We need a mount that holds the shoulder motor of a robot arm and lets a fitter tension its belt. Datum: the motor's axis, with the driven pulley 132.5 mm in front.

The motor has a 70 mm pilot and four M6 screws on a 90 mm circle, put in from behind its 8 mm flange. It hangs through an 85 mm square opening in a flat deck. The deck reaches 69 mm in front of the axis. Cover bosses leave 83 mm of width, and the opening overhead ends in a 46 mm radius centred 11.5 mm behind the axis.

The mount must shift 1.5 mm each way along the belt. A 23 mm wide tension block, fixed to the deck, ends 47 mm in front of the axis, and its bolt pushes back from there.

The belt pulls with up to 280 N, 25 mm above the deck. Enclosed and dry; 300 a year.

The motor hangs under the deck and the belt runs above it, so a flat plate across the opening does the job. It is milled from 10 mm 6061-T6, which is thick enough for the M6 threads that take the motor's screws.

The plate is 82 mm wide, to pass between the bosses. It runs from 60 mm in front of the axis to 55 behind, and so rests on the deck by 17.5 and 12.5 mm beyond the opening. The rear end is a 41 mm radius that follows the housing and stays clear of it over the whole shift.

Three slots for M5 screws give the ±1.5 mm. Two are at the front, on the side where the belt pulls.

A notch 26 mm wide and 17 deep goes round the tension block. Its floor lies 43 mm from the axis, 4 mm from the block, and the bolt pushes there on the belt's centre line.

The model, in CadQuery:

```python
"""Shoulder motor plate."""

import cadquery as cq

LEAD_IN = 0.5
CLEARANCE = {3: 3.4, 4: 4.5, 5: 5.5, 6: 6.6, 8: 9, 10: 10.3}
FRAME, PILOT, CIRCLE, SCREW = 80, 70, 90, 6  # of the motor
PLATE = 10
SLIDE = 1.5  # of a motor plate, each way
PLATE_EAR, PLATE_TAIL, PLATE_NOTCH, PLATE_SCREW_OUT = 20, 15, 13, 8.5  # beyond the motor's frame, but PLATE_NOTCH is half the notch's width

half = max(FRAME / 2 + 1, 24)
plate_screw = min(SCREW, 5)

# Places of a motor plate's three slots, from the motor's axis.
out, side = FRAME / 2 + PLATE_SCREW_OUT, (PLATE_NOTCH + half) / 2
plate_screws = [(-out - 3, side), (-out - 3, -side), (out, 0)]

# slides on three screws; the tension bolt pushes in its notch
front, notch, round_at = -FRAME / 2 - PLATE_EAR, -FRAME / 2 - 3, FRAME / 2 + PLATE_TAIL - half
plate = (
    cq.Workplane("XY")
    .moveTo(round_at, half)
    .lineTo(front, half)
    .lineTo(front, PLATE_NOTCH)
    .lineTo(notch, PLATE_NOTCH)
    .lineTo(notch, -PLATE_NOTCH)
    .lineTo(front, -PLATE_NOTCH)
    .lineTo(front, -half)
    .lineTo(round_at, -half)
    .threePointArc((round_at + half, 0), (round_at, half))
    .close()
    .extrude(PLATE)
    .edges("|Z")
    .filter(lambda e: e.Center().x < 0)
    .fillet(4.5)
)

result = (
    plate.faces(">Z")
    .workplane(origin=(0, 0, 0))
    .cskHole(PILOT, PILOT + 2 * LEAD_IN, 90)
    .faces(">Z")
    .workplane(origin=(0, 0, 0))
    .polarArray(CIRCLE / 2, 45, 360, 4)
    .hole(SCREW)
    .faces(">Z")
    .workplane(origin=(0, 0, 0))
    .pushPoints(plate_screws)
    .slot2D(2 * SLIDE + CLEARANCE[plate_screw], CLEARANCE[plate_screw])
    .cutThruAll()
)
```
